This piece joins the points of a grapple jaw's two tines, which are 268 mm apart inside, and is the edge that digs under a log. Its seats on the tine ends are set so that the worst push, 8.4 kN, meets it at 28° to its own plane, and it may reach about 20 mm beyond the points. It works in soil, stones and bark all day, and the yearly number is 300.

A flat plate across both tines does two jobs: it is the digging edge, and it keeps the points from spreading. I use 7.94 mm S355, laser cut, which welds straight to the tines.

The plate is 268 mm wide to fit between them and has 90 mm of weld along each side. Of the 8.4 kN, 8.4 × sin 28° = 3.9 kN bends it flatwise. With its ends welded fast, that is 3.9 × 268 / 8 = 131 N m on a section 80 mm deep, or about 156 MPa.

The front edge stands 14 mm ahead of the points over the middle 178 mm, and slopes back to them at each side, so the plate enters the ground before the tines do. The rear edge is cut in by 24 mm in the middle, which saves weight and leaves the full length of weld at the sides.

The model, in CadQuery:

```python
"""Outer tip."""

import cadquery as cq

THICK = 7.94
OUTER_Y = 134
TIP_L, TIP_NOSE, TIP_BEVEL, TIP_NOTCH = 90, 14, 45, 24


def both_sides(half):
    return [*half, *[(-x, *rest) for x, *rest in reversed(half)]]


def plate(corners, t):
    """A plate through corners (x, y) or (x, y, radius)."""
    part = cq.Workplane("XY").polyline([corner[:2] for corner in corners]).close().extrude(t)
    for x, y, *radius in corners:
        if radius:
            part = part.edges(cq.selectors.NearestToPointSelector((x, y, t / 2))).fillet(radius[0])
    return part


half = OUTER_Y

result = plate(
    both_sides([
        (half - TIP_BEVEL - TIP_NOTCH, TIP_NOTCH - TIP_L, 40),
        (half - 2 * THICK, -TIP_L, 6),
        (half, -TIP_L),
        (half, 0),
        (half - TIP_BEVEL, TIP_NOSE, 20),
    ]),
    THICK,
)
```
